- Where an arm tube enters a drone's moulded nylon body, this part gives the sealing nut something to screw on.
- Datum: a plane square to the tube's axis, through the top edge of the body's outer face, 24 mm above the axis. From there down the face falls back by 1 degree of draft. Sizes from the face are taken from this plane.
- Body: a round seat 42 mm across and 6.5 mm deep, open behind for the tube.
- Tube: eight-sided, 36 mm across flats. It is pushed in from outside after this part is fitted. It bears deeper in the body and must not bear here.
- Nut: M45 x 1.5. When tight, its mouth stands 0.5 mm off the face and its inner shoulder 10 mm off.
- Between that shoulder and this part lies a rubber ring, 43 mm across and 3 mm thick, to be squeezed by 0.5 mm.
- Load: hand tightening of the nut.
- IP65 hosing, pesticide, up to 40 °C.
- 18,000 a year.

The ring must end up 2.5 mm thick under a shoulder at 10 mm, so the bush ends 7.5 mm from the face. That length carries the M45 x 1.5 thread.

PA6-GF30 matches the body, so both move alike with heat and damp and one adhesive suits both. The blank is moulded. The thread is then turned, which keeps a mould seam off it.

A 41.8 mm spigot, 6 mm long, leaves 0.1 mm all round for glue and 0.5 mm behind it. The bore is eight-sided and 36.6 mm across at the mouth, narrowing slightly with draft, so the tube passes without bearing. A short 30 degree funnel leads the tube in. At the octagon's corners about 1.2 mm of wall remains, enough for a part that carries only the nut's pull.

The spigot and its seat are round, so they do not set the octagon's angle, and a turn of about 1.2 degrees makes the tube bind. The leaning face does not hold the bush square either. So an eight-sided acetal plug, which glue hardly grips, lines the bush up and stays in until the glue has set. Its front is as wide as the tube and sits in the tube's bearings deeper in the body; behind that it is tapered like the bore and fills it without play. The glue is a thick paste, as it also fills the wedge between the face and the thread's shoulder, up to 0.8 mm at the bottom. What squeezes out is wiped off before it sets, to keep the thread and the nut's mouth clear.

CAD program (build123d, mm):

```python
"""Gland bush. Along z, from the body's face. Its funnel leads the tube in."""

from math import cos, radians, sin, tan
from build123d import *

DRAFT = 1
FINE_DRAFT = 0.6
SOCKET_PLAY = 0.3
GLUE_GAP = 0.1  # a plug in the bore lines the bush up while the glue sets
INNER_AF = 36
SPIGOT_D = 42
SPIGOT_L = 6
GLAND_THREAD = 45
GLAND_L = 7.5
LEAD_IN = 0.6  # the funnel's extra width at the mouth, on each side
Z = Vector(0, 0, 1)
CUT = Mode.SUBTRACT


def slope(angle):
    return tan(radians(angle))


def polar(r, angle, centre=(0, 0)):
    return centre[0] + r * cos(radians(angle)), centre[1] + r * sin(radians(angle))


def inset(points, by):
    """A convex anticlockwise outline with every side moved inward."""
    moved = []
    for a, b, c in zip([points[-1], *points], points, [*points[1:], points[0]]):
        u, v = ((Vector(q) - Vector(p)).normalized() for p, q in ((a, b), (b, c)))
        corner = Vector(b) + Z.cross(u + v) * (by / (1 + u.dot(v)))
        moved.append((corner.X, corner.Y))
    return moved


def outline(points, plane=Plane.XY, corner=0):
    with BuildSketch(plane) as sketch:
        Polygon(*points, align=None)
        if corner:
            fillet(sketch.vertices(), corner)
    return sketch.sketch


def octagon(across):
    return [polar(across / 2 / cos(radians(22.5)), 22.5 + 45 * k) for k in range(8)]


def spun(profile, plane=Plane.XY, mode=Mode.ADD, arc=360):
    """Revolves (radius, height) corners about the plane's normal."""
    section = outline(profile, Plane(plane.origin, x_dir=plane.x_dir, z_dir=-plane.y_dir))
    return revolve(section, Axis(plane.origin, plane.z_dir), arc, mode=mode)


def drafted(points, z0, z1, taper, plane=Plane.XY, mode=Mode.ADD, corner=0):
    """A convex prism that narrows from z0 to z1."""
    ends = [outline(points, plane.offset(z0), corner), outline(inset(points, abs(z1 - z0) * slope(taper)), plane.offset(z1), corner)]
    return loft(ends, ruled=True, mode=mode)


GLAND_STOCK, GLAND_TAIL = 0.3, 6  # for turning, and for the chuck
blank = False

r, spigot, tail = GLAND_THREAD / 2, SPIGOT_D / 2 - GLUE_GAP, SPIGOT_L + GLAND_TAIL * blank
barrel = [(r + GLAND_STOCK, 0), (r + GLAND_STOCK - GLAND_L * slope(DRAFT), GLAND_L)] if blank else [(r, 0), (r, GLAND_L - 0.8), (r - 0.8, GLAND_L)]
with BuildPart() as bush:
    spun([(0, -tail), (spigot - tail * slope(FINE_DRAFT), -tail), (spigot, 0), *barrel, (0, GLAND_L)])
    drafted(octagon(INNER_AF + 2 * SOCKET_PLAY), GLAND_L, -tail, FINE_DRAFT, mode=CUT)
    drafted(octagon(INNER_AF + 2 * SOCKET_PLAY + 2 * LEAD_IN), GLAND_L, GLAND_L - 2, 30, mode=CUT)

result = bush.part
```
